A 22 mm roller raises a tool changer's arm by pushing up against this ring. The ring rests on the 55 mm hub of a collar, taken here as height zero, round a shaft whose 42 mm seat ends 8 mm up and whose M40 thread runs from 11 to 23 mm; a nut 12 mm high and 56 mm across presses it down. The roller touches the underside between about 28 and 40 mm from the axis, wandering 15 mm to each side as it lifts, with up to 1.6 kN. At assembly the ring must pass an 80 mm bore. It works under oil, and 1,500 are made a year.

A steel roller runs back and forth on one face, so that face must be hard while the ring stays tough. 16MnCr5 is turned, case-hardened and ground on both faces, and the ring's being separate from the collar lets a flat grinder reach the track.

The outside is 79 mm, which gives the roller the most width and still passes the 80 mm bore. The ring is 8.98 mm thick. That carries it past the end of the shaft's seat, so the nut clamps the ring and not the shaft's step, and it leaves the nut about 10 mm of thread.

Outside the nut the ring overhangs 11.5 mm. With 1,640 N acting 6 mm out, spread over 30 mm of ring, the bending stress is about 24 MPa. The bore is 42.2 mm, a loose fit, because clamping holds the ring and its face does the work.

The model, in FreeCAD:

```python
"""Collar ring.

Here z = 0 is the middle of the roller's groove, so the top of the hub, on which the ring rests, is at z = 11.02.
"""

import FreeCAD as App
import Part
from FreeCAD import Vector

LEAD_IN = 0.5
COLLAR_PLAY = 0.02
COLLAR_H = 40
COLLAR_D = 79
COLLAR_BORE = 42
END_FOLLOWER = (22, 12)

COLLAR_GROOVE = END_FOLLOWER[0] / 2 + COLLAR_PLAY

base = Vector(0, 0, COLLAR_GROOVE)
height = COLLAR_H / 2 - COLLAR_GROOVE
ring = Part.makeCylinder(COLLAR_D / 2, height, base)
ring = ring.cut(Part.makeCylinder((COLLAR_BORE + 0.2) / 2, height, base))

# lead-ins on the rims of the outside and of the bore
rims = [e for e in ring.Edges if isinstance(e.Curve, Part.Circle)]
ring = ring.makeChamfer(LEAD_IN, rims)

result = ring
Part.show(result)
```
